Upper pivot for the 24 kg door of a laboratory vacuum oven.

Heights are measured down from the top of the fixed hinge arm.

- Arm: 4 mm thick, with a plain hole of 8.1 mm.
- Door's top edge: at 9.5 mm. The gap under the arm is the only room for securing the pin from below.
- Bush in the door: filled plastic with solid lubricant, bore 6 mm, from 8.5 to 18.5 mm. It turns on the pin, which stands still.
- Side load at the bush: about 115 N. The lower hinge carries the door's weight.
- The door is already in its place when the pin goes in, from above, with hand tools. It must come out the same way.
- The head is in reach of hands and cleaning cloths.
- Make 1,000 a year.

The pin must be clamped in the arm, yet run freely in the bush, and it can only come from above. So it is stepped, with the smallest diameter leading.

The head, 15 mm across and 4.5 mm high, rests on the arm. Below it an 8 mm shank passes the hole and carries an M8 thread down to 8.2 mm. A thin nut, 4 mm high, fits the gap and clamps the arm. The shank ends 0.3 mm above the bush, so it doesn't rub there. A slot of 2 x 1.5 mm in the head turns the pin while a spanner holds the nut.

The journal is 5.95 mm, for 0.05 mm of play, and runs to 20 mm, past the bush's full length. Its tip is chamfered to find the bore. Bending at the step is 115 x 5.3 over π x 5.95³/32, or 29 MPa.

Wear matters more than strength. I turn the pin from 420 stainless, harden it to 45 HRC and polish it, so that the filled bush doesn't score it. The head's R3 edge is kind to hands.

The part in build123d (millimetres):

```python
"""Top pin."""

from build123d import *

JOURNAL = 6
CUT = Mode.SUBTRACT


def turned(*points):
    """The solid inside an outline of (diameter, z) points that begins and ends on the axis."""
    with BuildPart() as part:
        with BuildSketch(Plane.XZ):
            Polygon((0, points[0][1]), *[(d / 2, z) for d, z in points], *([(0, points[-1][1])] if points[-1][0] else []), align=None)
        revolve(axis=Axis.Z)
    return part.part


SLOT = (2, 1.5)
PIN_HEAD = (15, 4.5)
PIN_THREAD = 8.2

d, h = PIN_HEAD
with BuildPart() as pin:
    add(turned((JOURNAL - 1, -20), (JOURNAL - 0.05, -19.5), (JOURNAL - 0.05, -PIN_THREAD), (7, -PIN_THREAD), (8, 0.5 - PIN_THREAD), (8, 0), (d, 0), (d, h)))
    fillet(pin.edges().group_by(Axis.Z)[-1], 3)
    with Locations((0, 0, h)):
        Box(SLOT[0], 2 * d, 2 * SLOT[1], mode=CUT)

result = pin.part
```
